The frame of a fragrance sprayer, 50,000 a year: it shuts the bottle and holds atomiser, wick and circuit board. Datum: bottle axis, sealing plane z = 0, y back, in mm.
- Gasket below: 21.6 across, pushing up with 170 N. Air must reach its 1.3 hole, 6.9 off the axis, from outside the bottle's neck, never from the head.
- Threaded collar: 27.8 outside, bore 24.1; groove 25.3 across, 1.6 high, under a 0.5 bead. Two slots, 2.4 wide, z 1.5 to 3.6, take 0.8 N m.
- Atomiser seal: 19 across, squeezed to 3, back at y = -5.4, axis z = 15.1. Retainer screws at x = ±12.9.
- Wick tube from below: 7.4 x 10, centre y = 1.1, top z = 18.8; key 10.2/8.8 x 10 x 1.4; side barbs 0.6, underside rising outward from z = 16.4 to 16.9. Its wick touches the atomiser.
- Shells clamp it at (±19.5, 13.1), 2.2 apart, on 3 mm spigots.
- Neck round the collar: top z = 3.6. Its forks, at x = ±14.3 to ±16.1, hold the frame between jaws 2.4 apart, up to z = 5.4.
- Board underside z = 31.1, screws x = ±13.5, switch central.

It is wetted and loaded, so I take polypropylene with 30% glass, injection moulded. An upright bulkhead, 2.2 mm thick, ties everything together, and the mould parts through it. The shells' 0.8 N m arrives at its ears as 21 N each, and bending reaches about 7 MPa. Its foot stands in the collar's slots and turns the collar.

The roof is 1.6 mm thick at the rim that snaps under the bead and 2 mm at a radius of 7.9 mm; further in, the room for the air leaves 1.5 to 1.7 mm. A groove, 0.5 x 0.5 mm, leads air past the gasket's edge to a shallow round room, 15.8 mm across, so the gasket's hole is open at any turn.

A closed column with walls of 1.3 to 2.2 mm, thicker in front of the ramp, surrounds the wick tube. Inside, a ramp eases the wick's nose back on its way up, and two ledges catch the barbs. A window leads the nose into the atomiser's cup, 19.2 mm across and 3 mm deep.

Two posts carry the board. Between them a 3 mm wide prop backs it under the switch.

CAD program (build123d, mm):

```python
"""Carrier. The origin lies on the bottle's axis, 21.6 above the sealing plane: z here is the brief's z less 21.6."""

import math
from build123d import *

TANK_H = 29
FINISH_H = 16.4
LIP_Z = TANK_H + FINISH_H
HEAD_Z = 68.5
DRAFT = 1
RIB_DRAFT = 0.6
LEAD_IN = 0.3
PLAY = 0.1
ROOM = 0.3
MOUTH_Z = -6.5
NECK_TOP_Z = -18
FORK_X = 15
FORK_W = 1.8
PILOT_D = 1.35
PILOT_DEPTH = 8
BOSS_D = 4.2
WELL_D = 5.8
SPIGOT_D = 3
LOWER_SCREW = (19.5, -8.5)
RETAINER_SCREW_X, BOARD_SCREW_X = 12.9, 13.5
GASKET_T = 2
GASKET_SQUEEZE = 0.5
ROOF_Z = LIP_Z + GASKET_T - GASKET_SQUEEZE - HEAD_Z
CAP_BORE = 24.1
CAP_D = 27.8
CAP_BEAD = 0.5
ROOF_D, ROOF_RIM, ROOF_T = 25.3, 1.6, 2.7
SILL_Z = ROOF_Z + ROOF_RIM  # the bulkhead stands on the roof, out to its rim
PLATE_T, PLATE_TOP_Z, PROP_W = 2.2, 3.5, 3
VENT_W = 0.5
VENT_H = 0.5
VENT_ROOM_D = 15.8
COLUMN_W, COLUMN_R, COLUMN_WALL = 11.8, 3.6, 1.4
SEAT_D, SEAT_Y, SEAT_DEPTH, SEAT_WALL = 19.2, -5.4, 3, 1.4
RETAINER_Y = SEAT_Y - SEAT_DEPTH
STEP_Z = MOUTH_Z - 5.2  # where the wick's nose rests on the tube
HOLDER_W, HOLDER_DEPTH, HOLDER_Y, HOLDER_R, HOLDER_PLAY = 7.4, 10, 1.1, 2.4, 0.2
HOLDER_TOP_Z = MOUTH_Z + 3.7
CHANNEL_W = 4.5
ARM_Y = (-1.5, 2.5)
BARB = 0.6
BARB_Z = -5.2
KEY_FRONT, KEY_REAR, KEY_R, KEY_H = 10.2, 8.8, 2, 1.4
RAMP_Y, RAMP_H = -7.3, 5.1  # in the socket: it eases the nose back, past the disc's seat
SOCKET_TOP_Z = HOLDER_TOP_Z + 0.4
BOARD_T = 1
BOARD_TOP_Z = 10.5
BOARD_Z = BOARD_TOP_Z - BOARD_T  # the face that carries the parts looks down
ON_BASE = (Align.CENTER, Align.CENTER, Align.MIN)
UNDER = (Align.CENTER, Align.CENTER, Align.MAX)


def lean(length, angle=RIB_DRAFT):
    """What a face with draft gains over that length."""
    return abs(length) * math.tan(math.radians(angle))


def across(y, looks=-1):
    """The upright plane at y, looking forward (-1) or back (1)."""
    return Plane((0, y, 0), x_dir=(-looks, 0, 0), z_dir=(0, looks, 0))


def pair(x, z):
    return [(-x, z), (x, z)]


def half_section(points):
    """A closed outline of (radius, z), to be revolved about Z."""
    return Plane.XZ * Face(Wire.make_polygon(points))


def mouth_section(points):
    """A closed outline of (radius, y), to be revolved about the atomiser's axis, at MOUTH_Z."""
    return Pos(0, 0, MOUTH_Z) * Face(Wire.make_polygon(points))


def pilot_hole():
    """The cored hole of a screw, with lead-in and draft, running along +Z."""
    mouth, floor = (PILOT_D + lean(PILOT_DEPTH)) / 2, (PILOT_D - lean(PILOT_DEPTH)) / 2
    with BuildPart() as hole:
        revolve(half_section([(0, 0), (PILOT_D / 2 + LEAD_IN, 0), (mouth, LEAD_IN), (floor, PILOT_DEPTH), (0, PILOT_DEPTH)]))
    return hole.part


def key_outline(gap=0.0):
    """The trapezoid that lets the wick tube in one way only, and stops it."""
    front, rear, deep = KEY_FRONT / 2 + gap, KEY_REAR / 2 + gap, HOLDER_DEPTH / 2 + gap
    face = Face(Wire.make_polygon([(-front, -deep), (front, -deep), (rear, deep), (-rear, deep)]))
    return Pos(0, HOLDER_Y, ROOF_Z) * face.fillet_2d(KEY_R + gap, face.vertices())


def holder(top_z, gap=0.0):
    """The wick tube's upper part as a solid with draft; with a gap, its socket."""
    with BuildPart() as solid:
        for z in (ROOF_Z + KEY_H - LEAD_IN, top_z):
            grow = gap - lean(z - ROOF_Z - KEY_H + LEAD_IN)
            with BuildSketch(Plane((0, HOLDER_Y, z))):
                RectangleRounded(HOLDER_W + 2 * grow, HOLDER_DEPTH + 2 * grow, HOLDER_R + grow)
        loft()
    return solid.part


MOUTH_AXIS = Axis((0, 0, MOUTH_Z), (0, 1, 0))


def tube_socket():
    """The carrier's hollow, from below: the key, the wick tube's socket and the ramp for the wick's nose."""
    front, socket = HOLDER_Y - HOLDER_DEPTH / 2 - HOLDER_PLAY, holder(SOCKET_TOP_Z, HOLDER_PLAY)
    with BuildPart() as room:
        extrude(key_outline(HOLDER_PLAY), KEY_H, dir=(0, 0, 1))
        add(socket)
        with BuildSketch(Plane.YZ):
            Polygon((RAMP_Y, ROOF_Z), (0, ROOF_Z), (0, ROOF_Z + RAMP_H), (front + 0.1, ROOF_Z + RAMP_H), align=None)
        extrude(amount=CHANNEL_W / 2, both=True)
    return room.part


def nose_window():
    """From the disc's seat into the socket: the way for the wick's nose, and the two ledges on which the tube's barbs catch."""
    ledge_z, wide = BARB_Z + 0.1, HOLDER_W + 2 * BARB + 0.4
    with BuildPart() as window:
        with BuildSketch(across(SEAT_Y, 1)):
            with Locations((0, STEP_Z - ROOM)):
                Rectangle(CHANNEL_W + 0.3, ledge_z - STEP_Z + 2 * ROOM, align=(Align.CENTER, Align.MIN))
        extrude(amount=SEAT_WALL + 0.9)
        with BuildSketch(across(SEAT_Y, 1)):
            with Locations((0, ledge_z - lean(SEAT_Y))):
                Rectangle(wide, SOCKET_TOP_Z - ledge_z + 0.2, align=(Align.CENTER, Align.MIN))
        extrude(amount=ARM_Y[1] + 0.5 - SEAT_Y, taper=RIB_DRAFT)
    return window.part


def wick_column():
    """The wall round the socket, from the back of the disc's seat rearward."""
    floor_y, rear_y, top_z = SEAT_Y + SEAT_WALL, HOLDER_Y + HOLDER_DEPTH / 2 + HOLDER_PLAY + COLUMN_WALL, SOCKET_TOP_Z + COLUMN_WALL
    side = COLUMN_W / 2
    with BuildPart() as column:
        with BuildSketch(Plane.XY.offset(ROOF_Z)):
            Polygon((-side, 0), (side, 0), (side - lean(rear_y, DRAFT), rear_y), (lean(rear_y, DRAFT) - side, rear_y), align=None)
            fillet(vertices().group_by(Axis.Y)[-1], COLUMN_R)
        extrude(amount=top_z - ROOF_Z)
        with BuildSketch(across(0)):
            with Locations((0, top_z)):
                Rectangle(COLUMN_W, top_z - MOUTH_Z + SEAT_D / 2 + 0.3, align=(Align.CENTER, Align.MAX))
        extrude(amount=-floor_y, taper=-DRAFT)
        split(bisect_by=Plane(Location((0, 0, top_z), (-DRAFT, 0, 0))), keep=Keep.BOTTOM)
    return column.part


tower, room, window, pilot = wick_column(), tube_socket(), nose_window(), pilot_hole()
column, roof, seat = COLUMN_W / 2, ROOF_D / 2, SEAT_D / 2
top_z = SOCKET_TOP_Z + COLUMN_WALL
ear_x, ear_z = LOWER_SCREW
cup, floor_y, tab_x = seat + SEAT_WALL, SEAT_Y + SEAT_WALL, FORK_X + FORK_W / 2
with BuildPart() as carrier:
    with BuildSketch(across(0)):  # the bulkhead with its ears, and the prop under the switch
        Polygon((0, SILL_Z), (CAP_D / 2 - ROOM, SILL_Z), (CAP_D / 2 - ROOM, NECK_TOP_Z), (tab_x, NECK_TOP_Z), (tab_x, NECK_TOP_Z + 2.8), (ear_x + 1, ear_z - 2.5), (ear_x + 1, ear_z + 2.5),
                (BOARD_SCREW_X + 1, 0), (BOARD_SCREW_X + 1, PLATE_TOP_Z), (PROP_W / 2, PLATE_TOP_Z), (PROP_W / 2, BOARD_Z), (0, BOARD_Z), align=None)
        mirror(about=Plane.YZ)
        with Locations(pair(*LOWER_SCREW)):
            Circle(WELL_D / 2 + 0.3)
            Circle(SPIGOT_D / 2 + PLAY, mode=Mode.SUBTRACT)
    extrude(amount=PLATE_T / 2, both=True)
    with Locations(across(RETAINER_Y, 1)):  # the atomiser's cup and the retainer's bosses
        with Locations((0, MOUTH_Z)):
            Cone(cup, cup + lean(RETAINER_Y, DRAFT), -RETAINER_Y, align=ON_BASE)
        with Locations(pair(RETAINER_SCREW_X, MOUTH_Z)):
            Cone(BOSS_D / 2, BOSS_D / 2 + lean(RETAINER_Y), -RETAINER_Y, align=ON_BASE)
    with BuildSketch(Plane.XY.offset(ROOF_Z)):  # under the cup, the wall round the socket's front and its ramp
        Polygon((0, 0), (0, RETAINER_Y), (CHANNEL_W / 2 + COLUMN_WALL, RETAINER_Y), (CHANNEL_W / 2 + COLUMN_WALL + 0.1, SEAT_Y), (column - 0.2, floor_y), (column, 0), align=None)
        mirror(about=Plane.YZ)
    extrude(amount=MOUTH_Z - ROOF_Z, dir=(0, 0, 1))
    with Locations(across(floor_y, 1)), Locations((0, MOUTH_Z)):
        Cone(seat, seat + lean(floor_y, DRAFT), PLATE_T - floor_y, align=ON_BASE, mode=Mode.SUBTRACT)
    revolve(half_section([(0, ROOF_Z), (roof - 0.2, ROOF_Z), (roof, ROOF_Z + 0.2), (roof, ROOF_Z + ROOF_RIM), (roof - CAP_BEAD - PLAY, ROOF_Z + ROOF_RIM), (0, ROOF_Z + ROOF_T)]))  # the roof that shuts the bottle
    add(tower)
    with BuildSketch(across(floor_y, 1)):  # a rib takes the prop's load down to the column
        with Locations((0, top_z - 0.5)):
            Rectangle(COLUMN_WALL, MOUTH_Z + seat + 1 - top_z, align=(Align.CENTER, Align.MIN))
    extrude(amount=PLATE_T / 2 - floor_y, taper=RIB_DRAFT)
    with Locations([(x, 0, BOARD_Z) for x in (-BOARD_SCREW_X, BOARD_SCREW_X)]):  # posts for the board
        Cylinder(BOSS_D / 2, PILOT_DEPTH + 1.4, align=UNDER)
        add(pilot, rotation=(180, 0, 0), mode=Mode.SUBTRACT)
    with Locations(across(RETAINER_Y, 1)), Locations(pair(RETAINER_SCREW_X, MOUTH_Z)):
        add(pilot, mode=Mode.SUBTRACT)
    revolve(mouth_section([(0, SEAT_Y), (seat, SEAT_Y), (seat, RETAINER_Y + 0.3), (seat + 0.3, RETAINER_Y), (0, RETAINER_Y)]), MOUTH_AXIS, mode=Mode.SUBTRACT)  # the seat
    add(room, mode=Mode.SUBTRACT)
    add(window, mode=Mode.SUBTRACT)
    with Locations((0, 0, ROOF_Z)):  # air comes up the bottle's thread, and by this groove and room over the gasket to its hole; the head stays shut off
        Cylinder(VENT_ROOM_D / 2, VENT_H, align=ON_BASE, mode=Mode.SUBTRACT)
        Box(VENT_W, CAP_BORE / 2 - 0.2, VENT_H, align=(Align.CENTER, Align.MIN, Align.MIN), mode=Mode.SUBTRACT)

result = carrier.part
```
